- A removable plug for the rear of a 16 mm air cylinder, two per slide, 6,000 a year.
- Datum: the floor of a recess in the housing's rear face, 19.5 mm wide and 1.2 mm deep. Nothing may stand out of the recess.
- From the datum inward: a smooth 18 mm seat to 8.3 mm, then an M17 x 1 thread to 15.8 mm.
- A 3.5 mm cross drilling enters the seat at 5.8 mm. Its air must reach the chamber at whatever angle the plug stops, and also pass on to the next cylinder.
- The piston comes within 15 mm of the datum.
- Seal: O-ring 15 x 1.5.
- 10 bar on 18 mm gives 254 N outward. A key fits it from the rear.

A screwed plug stops at any angle, so a single hole could miss the cross drilling. A waist, 13 mm across and 5.9 mm long, makes a ring-shaped channel at that level. Air passes round it to the next cylinder, and through a 2.5 mm cross hole and a 4 mm axial hole into the chamber.

The O-ring groove lies between waist and flange. Its 15.6 mm floor squeezes the 1.5 mm cord by 20 % in the 18 mm seat. The flange, 19.3 x 1 mm, stops the plug and stays 0.2 mm below the rear face.

At the inner end 5 mm of M17 x 1 holds the 254 N. The overall depth of 14.3 mm keeps clear of the piston. The 8 mm hexagon socket is 4.5 mm deep and leaves 2.1 mm of metal over the cross hole. That holds only if its 8.1 mm pilot hole, 5.3 mm deep, is given a flat floor with an end mill: a common drill's point would go 2.4 mm further and let the air out through the socket.

Turned from aluminium 6061-T6, broached, drilled in a jig and anodised.

The model, in OpenSCAD:

```openscad
// Rear plug. z = 0 is the floor of the housing's recess, and z points outward, so depths inward are negative.

$fn = 96;

LEAD = 0.3;  // chamfer on the flange and at the waist; the holes here go without
GLAND_D = 18;  // the housing's seat for the O-ring
PLUG_THREAD = 17;
SPIGOT_FIT_D = GLAND_D - 0.05;
O_GROOVE_D = 15.6;
O_GROOVE_W = 2;
PLUG_FLANGE_D = 19.3;
PLUG_FLANGE_T = 1;
PLUG_GROOVE_Z = -2.8;
PLUG_WAIST_D = 13;  // air passes round the waist and through the plug into the chamber
PLUG_WAIST_Z = [-9.3, -3.4];
PLUG_L = 14.3;
PLUG_AIR_Z = -7.7;
PLUG_AIR_D = 4;
PLUG_CROSS_D = 2.5;
PLUG_SOCKET = 8;
PLUG_SOCKET_DEPTH = 4.5;
THREAD_END = 0.7;  // chamfer to below the root
SOCKET_PLAY = 0.05;
SOCKET_PILOT = 0.1;  // the pilot hole over the key's size
SOCKET_CHIP_ROOM = 0.8;
UP = [0, 0, 0];
DOWN = [180, 0, 0];
RIGHT = [0, 90, 0];
eps = 0.01;

// A hole from a point in a face that looks that way.
module hole(way, point, d, depth) {
    translate(point) rotate(way) translate([0, 0, -depth])
        cylinder(d = d, h = depth + eps);
}

// A round piece, from the (diameter, z) corners of half its section.
module turned(points) {
    rotate_extrude() polygon([for (p = points) [p[0] / 2, p[1]]]);
}

module hexagon(flats) {
    circle(d = flats / cos(30), $fn = 6);
}

groove = PLUG_GROOVE_Z + O_GROOVE_W;
low = PLUG_WAIST_Z[0];
high = PLUG_WAIST_Z[1];

module plug() {
    difference() {
        turned([
            [0, -PLUG_L],
            [PLUG_THREAD - 2 * THREAD_END, -PLUG_L],
            [PLUG_THREAD, -PLUG_L + THREAD_END],
            [PLUG_THREAD, low],
            [PLUG_WAIST_D, low],
            [PLUG_WAIST_D, high],
            [SPIGOT_FIT_D - 2 * LEAD, high],
            [SPIGOT_FIT_D, high + LEAD],
            [SPIGOT_FIT_D, PLUG_GROOVE_Z],
            [O_GROOVE_D, PLUG_GROOVE_Z],
            [O_GROOVE_D, groove],
            [SPIGOT_FIT_D, groove],
            [SPIGOT_FIT_D, 0],
            [PLUG_FLANGE_D, 0],
            [PLUG_FLANGE_D, PLUG_FLANGE_T - LEAD],
            [PLUG_FLANGE_D - 2 * LEAD, PLUG_FLANGE_T],
            [0, PLUG_FLANGE_T]
        ]);
        hole(UP, [0, 0, PLUG_FLANGE_T], PLUG_SOCKET + SOCKET_PILOT, PLUG_SOCKET_DEPTH + SOCKET_CHIP_ROOM);
        translate([0, 0, PLUG_FLANGE_T - PLUG_SOCKET_DEPTH])
            linear_extrude(PLUG_SOCKET_DEPTH + eps) hexagon(PLUG_SOCKET + SOCKET_PLAY);
        hole(DOWN, [0, 0, -PLUG_L], PLUG_AIR_D, PLUG_L + PLUG_AIR_Z);
        hole(RIGHT, [PLUG_WAIST_D / 2, 0, PLUG_AIR_Z], PLUG_CROSS_D, PLUG_WAIST_D + eps);
    }
}

plug();
```
